We need 40 covers a year for the lead-screw drive along one side of a microscope stage, to keep fingers and drips of salt water out. The drive lies in an open trough, 21 mm wide and 178 mm long, in the middle of a raised strip 25 mm wide and 220 mm long; measured from the strip's centre, M2 threads lie on its centreline at 107 mm each way, and for 91 mm of the length one side wall is cut away. Beneath the strip's top face the motor is 0.5 mm down and the moving nut carrier 1.5 mm down, while a moving plate passes 1 mm outside one long edge of the strip. The missing wall is on that edge, its gap centred 32 mm from the strip's centre, away from the motor; an arm of the nut carrier passes out through it, 7.8 mm below the strip's top face. On the same edge, 57 mm from the strip's centre toward the motor, the motor's leads pass out through a slot 5 mm wide, open at the top.

The cover carries nothing but must stay flat, because the motor is only 0.5 mm below it. A strip of 1 mm 5052-H32 does this: it rests on the trough's walls, 2 mm wide each side, and on the solid ends. Where one wall is missing, the nut carrier below leaves 1.5 mm.

A flat strip alone, though, leaves that side open: drips off its edge fall through the 1 mm gap into the trough, and with the plate at the motor's end of its travel, 17 mm of the opening lies bare to a finger. So this edge has a lip 88 mm long, turned down to 6.5 mm below the cover's underside, with a 1 mm relief notch at each end and its outer face flush with the strip's edge. It clears the carrier's arm by 1.3 mm. The leads' slot lets drips in beside the motor too, so at assembly it is filled round the leads with neutral-cure silicone, flush with the strip's top and edge, which cures before the cover goes on. Water that runs down the lip or through its notches can still reach the trough's floor, so drips aren't wholly kept out: after a spill the cover must come off and the trough be wiped dry.

Its outline is the strip's own, 25 x 220 mm. Any overhang would use up the 1 mm gap to the moving plate.

Two 2.4 mm holes, 214 mm apart, take M2 screws at the ends, so two screws open the drive for service. The part is laser-cut, holes first, and black anodised against the salt water. The lip takes one bend, made before anodising with an inside radius of 1 mm, and no special tooling.

The part in FreeCAD (millimetres):

```python
"""Y drive cover. x and y run from the stage's centre, so the strip's centre is at x = 158.5, y = 0; z runs up from the cover's underside."""

import math

import FreeCAD as App
import Part
from FreeCAD import Vector

CLEARANCE = {2: 2.4, 2.5: 2.9, 3: 3.4, 4: 4.5, 5: 5.5, 6: 6.6}
MIDDLE_HALF = 110
Y_AXIS_X = 158.5
STRIP_W = 25
COVER_T = 1
Y_CARRIER = -32  # the middle of the gap in the strip's wall, away from the motor
LIP_X, LIP_L, LIP_DROP, LIP_BEND = Y_AXIS_X - STRIP_W / 2, 88, 6.5, 1  # outer face, length, reach below the underside, inside radius
NOTCH_W, NOTCH_DEPTH = 1, 2.5  # relief at each end of the lip, cut in past the bend


def pair(*values):
    """Each value with its mirror image."""
    return sorted({sign * v for v in values for sign in (-1, 1)})


def block(xs, ys, zs):
    return Part.makeBox(abs(xs[1] - xs[0]), abs(ys[1] - ys[0]), abs(zs[1] - zs[0]), Vector(min(xs), min(ys), min(zs)))


Y_COVER_HOLES = [Vector(Y_AXIS_X, y, 0) for y in pair(MIDDLE_HALF - 3)]

cover = block((Y_AXIS_X - STRIP_W / 2, Y_AXIS_X + STRIP_W / 2), pair(MIDDLE_HALF), (0, COVER_T))

# The lip closes the gap in the wall; the edge is cut back for it and its notches, then the bent section is put in
cover = cover.cut(block((LIP_X, LIP_X + NOTCH_DEPTH), [Y_CARRIER + y for y in pair(LIP_L / 2 + NOTCH_W)], (0, COVER_T)))

lip_y = Y_CARRIER - LIP_L / 2
bend_x, bend_z = LIP_X + COVER_T + LIP_BEND, -LIP_BEND  # centre of both bend radii
inside = LIP_BEND * math.sqrt(0.5)
outside = (LIP_BEND + COVER_T) * math.sqrt(0.5)

outer_foot = Vector(LIP_X, lip_y, -LIP_DROP)
inner_foot = Vector(LIP_X + COVER_T, lip_y, -LIP_DROP)
inner_low = Vector(LIP_X + COVER_T, lip_y, bend_z)
inner_mid = Vector(bend_x - inside, lip_y, bend_z + inside)
inner_high = Vector(bend_x, lip_y, 0)
root_low = Vector(LIP_X + NOTCH_DEPTH, lip_y, 0)
root_high = Vector(LIP_X + NOTCH_DEPTH, lip_y, COVER_T)
outer_high = Vector(bend_x, lip_y, COVER_T)
outer_mid = Vector(bend_x - outside, lip_y, bend_z + outside)
outer_low = Vector(LIP_X, lip_y, bend_z)

outline = Part.Wire([
    Part.LineSegment(outer_foot, inner_foot).toShape(),
    Part.LineSegment(inner_foot, inner_low).toShape(),
    Part.Arc(inner_low, inner_mid, inner_high).toShape(),
    Part.LineSegment(inner_high, root_low).toShape(),
    Part.LineSegment(root_low, root_high).toShape(),
    Part.LineSegment(root_high, outer_high).toShape(),
    Part.Arc(outer_high, outer_mid, outer_low).toShape(),
    Part.LineSegment(outer_low, outer_foot).toShape(),
])
lip = Part.Face(outline).extrude(Vector(0, LIP_L, 0))
cover = cover.fuse(lip).removeSplitter()

for place in Y_COVER_HOLES:
    cover = cover.cut(Part.makeCylinder(CLEARANCE[2] / 2, COVER_T, place))

result = cover
Part.show(result)
```
